This part holds the battery low in the tail of an outdoor robot, between two steel frame rails. Heights are from the ground.
- Pack: 400 long (across the robot), 190 wide, 147 high, 13 kg, lower edges chamfered 3. Its base must lie at 271, and it lifts straight out.
- Rails: inner faces 422.1 apart, from 258 to 287 high.
- Ahead, a cross tube's face lies 100.7 from the pack's middle.
- Below, the castors' nuts reach up to 266.
- Loads: jolts of three times gravity, and hard braking, which must not let the pack slide. Two separate clamps hold it down, one at each end.
- Damp air, some road dust. 100 a year.

Only 5 mm lie between the castor nuts and the pack's base, so a frame of tubes won't fit. I fold one sheet of S235, 2.66 mm thick, which welds to the steel rails and leaves about 2 mm over the nuts.

The two ends turn up 18 mm beside the rails' inner faces, where they are welded. The tray is 421.1 ± 0.5 long over the ends, 1 mm less than the gap between the rails: at the full 422.1, a fold half a millimetre out would jam it. The welds bridge the 0.5 mm or so left at each end. The long sides turn up 28 mm. They stand 192 mm apart inside, so the pack has 1 mm each side and can't slide when the robot brakes. They are also the beams: 383 N spread over 422 mm makes 20 N m, and with the strips of floor beside them they see about 19 MPa.

The floor's middle does little, so three windows of 104 by 136 take weight out and let water drain. Inside bends of 3 mm suit the pack's chamfered edges. Once welded, the tray is painted with the frame, since bare S235 would rust in the damp.

The model, in CadQuery:

```python
"""Battery tray. It hangs between the lower rails; its lips keep the pack from sliding."""

import cadquery as cq

SKIN = 1.9
SHEET = 2.66
HEAVY = 7.94
BEND_R = 3  # inside radius of a bend
BODY_X = 257
TUB_INSET = 6  # the robot's tub stands this far inside its outer shell
TUB_X = BODY_X - TUB_INSET
TUBE = 28.575
DRIVE_SHIM = 1.52  # the frame goes into the tub with this much room a side; shims, picked to fit, fill it at the drives
PLATE_X = TUB_X - SKIN - DRIVE_SHIM - HEAVY  # inner face of the plates that carry the wheel drives; the rails' outer faces lie in the same plane
BATTERY = (400, 190, 147)
BATTERY_Z = 271
END_GAP = 0.5  # left at each rail, so that the folded tray goes in; the welds bridge it


def folded(length, width, lip_length, height):
    """Sheet along X with a lip bent up at each side. The lips are longer than the bends."""
    outer_r = BEND_R + SHEET
    inside = (
        cq.Workplane("XY", origin=(0, 0, SHEET))
        .box(length + 2, width - 2 * SHEET, height, centered=(True, True, False))
        .edges("|X and <Z")
        .fillet(BEND_R)
    )
    lips = (
        cq.Workplane("XY", origin=(0, 0, outer_r))
        .pushPoints([(0, (width - SHEET) / 2), (0, (SHEET - width) / 2)])
        .rect(lip_length, SHEET)
        .extrude(height - outer_r)
    )
    return (
        cq.Workplane("XY")
        .box(length, width, height, centered=(True, True, False))
        .edges("|X and <Z")
        .fillet(outer_r)
        .cut(inside)
        .union(lips)
    )


x, y, z = PLATE_X - TUBE - END_GAP, BATTERY[1] / 2 + 1 + SHEET, BATTERY_Z - SHEET
setback = BEND_R + SHEET
lips = folded(2 * (x - setback), 2 * y, 2 * (x - 5), 28)
ends = folded(2 * (y - setback), 2 * x, 2 * (y - 4), 18).rotate((0, 0, 0), (0, 0, 1), 90)
windows = (
    cq.Workplane("XY")
    .rarray(130, 1, 3, 1)
    .rect(104, 136)
    .extrude(SHEET)
    .edges("|Z")
    .fillet(12)
)
tray = lips.union(ends).cut(windows).translate((0, 0, z))

result = tray
```
